At the end of our cobot arm, customers bolt on their grippers. I need that last piece, between the tool and the force sensor; all the tool's load must go through the sensor.

Datum: tool face, z = 0, z into the arm. The face follows ISO 9409-1-50-4-M6: 63 mm outside, a 31.5 recess, four M6 on a 50 circle at 45 degrees, and a 6 mm pin hole at (0, 25). At z = 10 sits the sensor. It has a 20 mm pilot standing 1.5 proud, four M4 threads 7.2 deep on a 44 circle starting at 22.5 degrees, and a 3 mm pin at (22, 0) standing 3 proud. A fixed skirt with a 64 mm bore surrounds everything from z = 4 inward.

Tool and carton weigh up to 12 kg, with moments up to 20 N m. Used indoors; 300 a year.

The disc is 63 mm across and 10 mm thick, turned from both ends in 6061-T6, drilled in a jig and anodised. Its 63 mm diameter leaves 0.5 mm all round inside the skirt, so no force can bypass the sensor.

The tool's M6 screws get 8 mm of thread. A moment of 20 N m pulls on one of them with at most 20 / 0.05 = 400 N, so there's no need for steel inserts. If the thread ran right through the 10 mm disc, a screw that reached in further would press on the sensor and could wreck it. So the holes are tapped from the tool face, by a tap with a lead of at most two threads, and only the 5 mm tap hole goes on through the last 2 mm. A screw that's too long binds there, short of the sensor. But then it doesn't clamp the tool, so the manual must limit the screws' reach into the disc to 8 mm, and warn against forcing one that binds.

The disc is held from the tool side by four countersunk M4 x 16 screws, sunk 0.3 mm so that the tool still sits flat. They reach 6.3 mm into the sensor's 7.2 mm threads. At 22.5 degrees they fall between the M6 holes. The thinnest metal beside a head is about 1 mm, toward the recess.

The recess is 6 mm deep. Behind it a 1.8 mm pocket centres on the sensor's pilot without bottoming, and 2.2 mm remains between the two. A 4 mm deep hole takes the clocking pin.

CAD program (CadQuery, mm):

```python
"""Tool flange."""

import cadquery as cq

CLEAR = {3: 3.4, 4: 4.5, 5: 5.5, 6: 6.6, 8: 9, 10: 11}
POINT = 0.182  # of a 140 degree drill, in diameters
SUNK_HEAD = 2.24  # ISO 10642 head, in thread diameters
PLAY = 0.04  # of a turned pilot in its bore
HEAD_SINK = 0.3  # of the sensor's screws below the tool face
FLANGE_T = 10
TOOL_BOSS = 63
TOOL_PCD = 50
TOOL_RECESS = 31.5
TOOL_PIN = 6
TOOL_PIN_DEPTH = 7
TOOL_THREAD = 8  # ends short of the sensor, so that a long screw binds before it gets there
TOOL_TAP_DRILL = 5
GAUGE_PILOT = (20, 1.5)
GAUGE_PCD = 44
GAUGE_PIN = 3


def blind(origin, d, depth, up=1):
    """A hole that ends in the drill's point."""
    return (
        cq.Workplane("XZ", origin=origin)
        .polyline([(0, 0), (d / 2, 0), (d / 2, up * depth), (0, up * (depth + POINT * d))])
        .close()
        .revolve(360, (0, 0), (0, 1))
    )


def tool_flange_profile():
    recess, boss = TOOL_RECESS / 2, TOOL_BOSS / 2
    pilot, floor = (GAUGE_PILOT[0] + PLAY) / 2, FLANGE_T - GAUGE_PILOT[1] - 0.3
    return [
        (0, 6),
        (recess, 6),
        (recess, 0.5),
        (recess + 0.5, 0),
        (boss - 0.5, 0),
        (boss, 0.5),
        (boss, FLANGE_T - 0.5),
        (boss - 0.5, FLANGE_T),
        (pilot + 0.3, FLANGE_T),
        (pilot, FLANGE_T - 0.3),
        (pilot, floor),
        (0, floor),
    ]


# seen from the tool face, angles run clockwise about Z
tool_face = cq.Workplane(cq.Plane(origin=(0, 0, 0), xDir=(1, 0, 0), normal=(0, 0, -1)))

flange = (
    cq.Workplane("XZ")
    .polyline(tool_flange_profile())
    .close()
    .revolve(360, (0, 0), (0, 1))
    .copyWorkplane(tool_face)
    .polarArray(TOOL_PCD / 2, 45, 360, 4)
    .cboreHole(TOOL_TAP_DRILL, 6, TOOL_THREAD)
    .copyWorkplane(tool_face)
    .polarArray(GAUGE_PCD / 2, -22.5, 360, 4)
    .cskHole(CLEAR[4], SUNK_HEAD * 4 + 2 * HEAD_SINK, 90)
    .cut(blind((0, TOOL_PCD / 2, 0), TOOL_PIN, TOOL_PIN_DEPTH))
    .cut(blind((GAUGE_PCD / 2, 0, FLANGE_T), GAUGE_PIN + 0.1, 4, up=-1))
)

result = flange
```
